- Holds the rudder's servo upright under the crown of an aircraft's narrow tail.
- Datum: the rudder's axis, at the height of the servo's top face.
- Servo: case 40 × 20 mm and 38 deep, its middle 10 mm behind the axis; four lug holes on 48 × 10 mm; lugs' undersides 10.5 mm down.
- The hull's inside is an arch. Near the axis it lies about 27 mm above the datum on the centreline and 12 mm above it at 53 mm to either side. It is widest, about 77 mm from the middle, 25 mm below the datum.
- A frame closes the space 55 mm behind the axis.
- The fin above covers up to 20 mm either side of the centreline; further out the skin can be reached from outside.
- Servo torque at stall 3 N m, about the vertical.
- Quantity: 40 a year.

The servo needs a level shelf, but the only structure near it is a curved skin overhead. A bridge that hangs from the arch on both sides joins the two. Its ends must follow the hull, so it is printed in PA12.

The shelf is 60 × 30 mm and 8 mm thick, with a 40.4 × 20.4 mm window for the case. The lugs rest on top, and four self-tapping screws enter 2.3 mm holes from above. A cross arm 16 mm wide leads to a block on each side that rises to the skin and takes its shape.

One screw through the skin holds each block, 53 mm from the middle and well clear of the fin. Over 106 mm the servo's 3 N m makes only 28 N per screw. With two screws out, the bridge is free.

The part in FreeCAD (millimetres):

```python
"""Rudder bridge. Holds the rudder's servo under the fin

Drawn in the aircraft's axes, x forward and z up: the brief's datum lies at (-835, 0, 473)."""

import math
import FreeCAD as App
import Part
from FreeCAD import Vector

LEFT, RIGHT = 1, -1
SIDES = (LEFT, RIGHT)
UPPER = 1
GLUE = 0.08
HULL = (  # x, top, chine height, half width, bottom, belly half width, lean above the chine
    (-970, 497, 448, 70, 308, 60, 8),
    (-900, 499, 448, 75, 301, 66, 8),
    (-750, 504, 448, 87, 288, 75, 10),
    (-600, 514, 450, 105, 274, 88, 14),
    (-400, 535, 454, 135, 256, 106, 16),
    (-200, 561, 446, 146, 238, 126, 14),
    (0, 583, 438, 151, 220, 143, 11),
    (200, 594, 432, 150, 213, 145, 9),
    (400, 578, 426, 142, 222, 137, 9),
    (600, 532, 412, 124, 249, 117, 8),
    (750, 475, 396, 98, 283, 91, 5),
    (850, 425, 379, 67, 312, 62, 3),
    (920, 381, 363, 35, 337, 32, 2),
)
HULL_WALL = 1.2
HULL_STEP = 35
CROWN_FULLNESS, BELLY_FULLNESS = 2.3, 3.6
SEAM_DRAFT = 0.04  # a faint ridge along the seam lets each shell leave its mould
SERVO_CASE, SERVO_SHAFT_AT, SERVO_LUGS, SERVO_LUG_Z, SERVO_HOLES = (40, 20, 38), 10, 54, (-10.5, -8), (48, 10)
RUDDER_X = -835
RUDDER_SERVO_Z = 473
TAIL_SCREW = (-853, 53)


def through(rows, knots, s):
    """The row at s, on smooth curves that pass through the rows at the knots and never overshoot them."""
    k = max(0, min(len(rows) - 2, sum(knot <= s for knot in knots) - 1))
    step = knots[k + 1] - knots[k]
    t = (s - knots[k]) / step

    def slope(i, column):
        rates = [(rows[j + 1][column] - rows[j][column]) / (knots[j + 1] - knots[j]) for j in (max(i - 1, 0), min(i, len(rows) - 2))]
        return 2 * rates[0] * rates[1] / sum(rates) if rates[0] * rates[1] > 0 else 0

    return [(1 + 2 * t) * (1 - t) ** 2 * a + t * t * (3 - 2 * t) * b + step * t * (1 - t) * ((1 - t) * slope(k, i) - t * slope(k + 1, i)) for i, (a, b) in enumerate(zip(rows[k], rows[k + 1]))]


def row_at(rows, place):
    return through(rows, [row[0] for row in rows], place)


def traced(point, spans):
    """A spline along point(0) to point(1)."""
    start, end = [(point(t + 1e-4) - point(t)) * (1e4 / spans) for t in (0, 1 - 1e-4)]
    curve = Part.BSplineCurve()
    curve.interpolate(
        Points=[point(k / spans) for k in range(spans + 1)],
        Parameters=[float(k) for k in range(spans + 1)],
        InitialTangent=start,
        FinalTangent=end,
    )
    return curve.toShape()


def oval(t, fullness):
    """Across and up on a quarter of a unit superellipse."""
    c, s = abs(math.cos(t * math.pi / 2)), abs(math.sin(t * math.pi / 2))
    reach = (c**fullness + s**fullness) ** (-1 / fullness)
    return reach * c, reach * s


def hull_row(x, inset=0):
    row, ahead = row_at(HULL, x), row_at(HULL, x + 1)
    inward = [inset * math.hypot(1, b - a) for a, b in zip(row, ahead)]
    return [x, row[1] - inward[1], row[2], row[3] - inward[3], row[4] + inward[4], row[5] - inward[3], row[6]]


def hull_point(row, face, t, side=LEFT):
    """A point of a hull section, from the chine (0) to the seam (1)."""
    x, top, chine, half, bottom, belly, lean = row
    end, width, fullness = (top, half - lean, CROWN_FULLNESS) if face == UPPER else (bottom, belly, BELLY_FULLNESS)
    across, up = oval(t, fullness)
    return Vector(x, side * (half + (width - half) * up) * across, chine + (end - chine) * up * (1 - SEAM_DRAFT * across))


def hull_edges(row, side):
    """One side of a hull section, from the bottom to the top on the left and back on the right."""
    return [traced(lambda t: hull_point(row, -side, 1 - t, side), 10), traced(lambda t: hull_point(row, side, t, side), 10)]


def hull_section(row):
    return Part.Wire(hull_edges(row, LEFT) + hull_edges(row, RIGHT))


def hull_stations():
    return range(HULL[0][0], HULL[-1][0] + 1, HULL_STEP)


def hull(inset=0):
    return Part.makeLoft([hull_section(hull_row(x, inset)) for x in hull_stations()], True, False, False, 8)


def hull_seat(x, face, t=1, side=LEFT):
    """A point on the hull and the normal that points out of it."""
    point = hull_point(hull_row(x), face, t, side)
    along = hull_point(hull_row(x + 1), face, t, side) - point
    across = Vector(0, 1, 0) if t == 1 else hull_point(hull_row(x), face, t + 0.001, side) - point
    normal = along.cross(across).normalize()
    return point, normal if normal.z * face > 0 else normal * -1


def tail_screw_seat(side):
    x, y = TAIL_SCREW
    t = min((k / 200 for k in range(200)), key=lambda t: abs(hull_point(hull_row(x), UPPER, t).y - y))
    return hull_seat(x, UPPER, t, side)


x, y = TAIL_SCREW
shelf = RUDDER_SERVO_Z + SERVO_LUG_Z[0]
base = shelf - 8
servo_x = RUDDER_X - SERVO_SHAFT_AT

# Servo plate with rounded corners
length, width = SERVO_LUGS + 6, SERVO_CASE[1] + 10
plate = Part.makeBox(length, width, 8, Vector(servo_x - length / 2, -width / 2, base))
plate = plate.makeFillet(4, [e for e in plate.Edges if e.BoundBox.ZLength > 1])

# Crossbar and the risers at its ends
crossbar = Part.makeBox(16, 2 * y + 10, 8, Vector(x - 8, -y - 5, base))
risers = [Part.makeBox(16, 26, 60, Vector(x - 8, side * (y - 5) - 13, base)) for side in SIDES]
bridge = plate.multiFuse([crossbar] + risers).removeSplitter()

# Servo opening and screw holes
length, width = SERVO_CASE[0] + 0.4, SERVO_CASE[1] + 0.4
bridge = bridge.cut(Part.makeBox(length, width, 10, Vector(servo_x - length / 2, -width / 2, base - 1)))
for i in (-1, 1):
    for j in (-1, 1):
        place = Vector(servo_x + i * SERVO_HOLES[0] / 2, j * SERVO_HOLES[1] / 2, base - 1)
        bridge = bridge.cut(Part.makeCylinder(1.15, 10, place))

# Fit inside the hull
bridge = bridge.common(hull(HULL_WALL + GLUE))

# Tail screws, square to the hull
for side in SIDES:
    point, normal = tail_screw_seat(side)
    bridge = bridge.cut(Part.makeCylinder(1.4, 15, point, normal * -1))

result = bridge
Part.show(result)
```
